- A steel pivot sleeve in a robot joint carries the arm's cable bundle through its bore. This part keeps the bundle off the steel.
- Sleeve: 39 mm bore, 17 mm long, edges broken by 0.3 mm. Datum is its outer end face, which is flat and clear out to 50 mm diameter, where the heads of its screws begin.
- The bundle is up to 16 mm thick in a greased wrap. It slides and twists as the joint swings up to 276°, and bends away sharply at the outer end.
- The sleeve is already screwed in place when this part is fitted, by hand, from outside. It must then stay put without tools or glue.
- Free room: 10 mm beyond the sleeve's inner end, and 20 mm outward of the datum.
- Dry indoor air; 3,000 a year.

Cables rub here for the life of the robot, so the liner is acetal, which is slippery and springy enough to snap in. At 3,000 a year it is turned from rod.

A 45 mm collar, 1.5 mm thick, stops against the sleeve's outer face. At the inner end a 39.6 mm bead springs out behind the sleeve. Passing the 39 mm bore squeezes it by 0.6 / 39.6, or 1.5%, and a chamfer leads it in. An unbroken ring couldn't be fitted by hand: it would take over 1 kN all round to close, and the push over the 45° chamfer would be greater still. So four saw cuts across the inner end, 1.5 mm wide and 16 mm deep, with their edges smoothed, part it into eight fingers. The push would be roughly 100 N if the ring at their root were rigid, and is nearer 40 N because that ring twists; about as much holds the liner behind the sleeve's broken edge. Between collar and bead the body is recessed to 38.9 mm over 17.1 mm, so it sits freely with 0.1 mm of end play.

The 35 mm bore leaves a wall of just under 2 mm, and the bundle fills only (16/35)², about a fifth of it. Both mouths are rounded: 3.5 mm at the outer end, where the cables bend away, and 1.5 mm at the inner. The larger rounding thins the wall to about 1 mm at the collar's root.

CAD program (FreeCAD, mm):

```python
"""Trunnion liner. z points outward; the datum, the sleeve's outer end face, is at z = 3."""

import math

import FreeCAD as App
import Part
from FreeCAD import Vector

EDGE = 0.3  # broken edge of turned pieces

TRUNNION_D = 48
TRUNNION_T = 3
LINER_GROOVE, LINER_MOUTHS = (38.9, -14.1, TRUNNION_T), (1.5, 3.5)
LINER_CUTS = (4, 1.5, 16)  # saw cuts across the inner end, edges smoothed: number, width, depth
# outside and inside steps (diameter, from, to) along z
TRUNNION_LINER = (
    [(38.8, -17, -16), (39.6, -16, TRUNNION_T), (45, TRUNNION_T, TRUNNION_T + 1.5)],
    [(35, -17, TRUNNION_T + 1.5)],
)

outside, inside = TRUNNION_LINER
tip, bead, flange = [d / 2 for d, z0, z1 in outside]
bead_z = outside[1][1]
groove, groove_z0, groove_z1 = LINER_GROOVE
bore, *ends = inside[0]
inner, outer = LINER_MOUTHS

# Points (radius, z) from the inner mouth round the outside to the outer mouth
points = [
    (bore / 2 + inner, ends[0]),
    (tip - EDGE, ends[0]),
    (tip, ends[0] + EDGE),
    (tip, bead_z),
    (bead, bead_z + bead - tip),  # a low step is all chamfer
    (bead, groove_z0),
    (groove / 2, groove_z0),
    (groove / 2, groove_z1),
    (flange - EDGE, TRUNNION_T),
    (flange, TRUNNION_T + EDGE),
    (flange, ends[1] - EDGE),
    (flange - EDGE, ends[1]),
    (bore / 2 + outer, ends[1]),
]
outline = [Vector(r, 0, z) for r, z in points]

# Rounded mouths of the bore
bore_outer = Vector(bore / 2, 0, ends[1] - outer)
bore_inner = Vector(bore / 2, 0, ends[0] + inner)
sag = 1 - math.sqrt(0.5)
outer_mid = Vector(bore / 2 + outer * sag, 0, ends[1] - outer * sag)
inner_mid = Vector(bore / 2 + inner * sag, 0, ends[0] + inner * sag)

section = Part.Wire(
    Part.makePolygon(outline).Edges
    + [
        Part.Arc(outline[-1], outer_mid, bore_outer).toShape(),
        Part.LineSegment(bore_outer, bore_inner).toShape(),
        Part.Arc(bore_inner, inner_mid, outline[0]).toShape(),
    ]
)
piece = Part.Face(section).revolve(Vector(0, 0, 0), Vector(0, 0, 1), 360)

count, width, depth = LINER_CUTS
saw = Part.makeBox(TRUNNION_D, width, 2 * depth, Vector(-TRUNNION_D / 2, -width / 2, ends[0] - depth))
for k in range(count):  # each cut parts the bead on both sides
    piece = piece.cut(saw.rotated(Vector(0, 0, 0), Vector(0, 0, 1), 180 * k / count))

result = piece
Part.show(result)
```
